- Job: stiffens the front edge of a medical cart's welded steel floor plate, and holds the plastic cover in front of it.
- Datum: top of the 8 mm floor plate, at the middle of its front edge.
- The cover's inner face stands 0.2 to 0.7 mm ahead of that edge. It has 4.5 mm holes 89 mm to each side, 8 and 32 mm above the plate.
- Caster nuts stand 242 mm to each side. The column's supports begin 32 mm behind the edge.
- Load: about 770 N of a lifting column's 1,000 N, entering at 80 mm on each side and carried by casters 484 mm apart.
- Indoors, wiped with alcohol.
- 10 a year.

The plate alone is soft between the casters, so the rail has to be tall and weldable. I saw it from 20 × 40 mm mild steel box tube with a 4 mm wall, stood on edge, and weld it to the plate.

Each side brings 385 N at 162 mm from its caster, which makes 62 N m. The tube's section modulus is about 3,200 mm³, so it sees at most 20 MPa. From its ends to the casters the plate works alone, with up to 385 × 0.074 = 28 N m.

The wall is set by the cover's screws. In 4 mm, an M4 thread gets more than five turns, so the holes are tapped straight into the tube without inserts or nuts. The four threads sit at 89 mm, 8 and 32 mm up, all in the front face.

The rail is 336 mm long. It passes both pairs of screws by 79 mm and ends 74 mm short of the caster stems' axes, which leaves room for a spanner. It is painted together with the welded frame.

The model, in OpenSCAD:

```openscad
// Front rail.

$fn = 96;
eps = 0.01;

SKIRT_Z = 128;
SCREW_ROWS = [144, 168];
RECESS_SCREW_Y = 89;
FLOOR_T = 8;
DECK_FLOOR = SKIRT_Z + FLOOR_T;
RAIL_W = 20;
RAIL_H = 40;
RAIL_WALL = 4;
RAIL_R = 6;
FRONT_RAIL_Y = 168;

xs = [-FRONT_RAIL_Y, FRONT_RAIL_Y];
screws_x = [-RECESS_SCREW_Y, RECESS_SCREW_Y];

module rounded_rectangle(w, h, r) {
    offset(r = r)
        square([w - 2 * r, h - 2 * r], center = true);
}

// Holes that enter at the points and run along +y.
module drill(points, d, depth) {
    for (p = points)
        translate(p)
            rotate([-90, 0, 0])
                translate([0, 0, -eps])
                    cylinder(d = d, h = depth + 2 * eps);
}

module rail() {
    difference() {
        translate([xs[0], 0, 0])
            rotate([90, 0, 90])
                linear_extrude(height = xs[1] - xs[0])
                    translate([RAIL_W / 2, RAIL_H / 2])
                        difference() {
                            rounded_rectangle(RAIL_W, RAIL_H, RAIL_R);
                            rounded_rectangle(RAIL_W - 2 * RAIL_WALL, RAIL_H - 2 * RAIL_WALL, RAIL_R - RAIL_WALL);
                        }
        drill([for (x = screws_x, z = SCREW_ROWS) [x, 0, z - DECK_FLOOR]], 4, RAIL_WALL);
    }
}

rail();
```
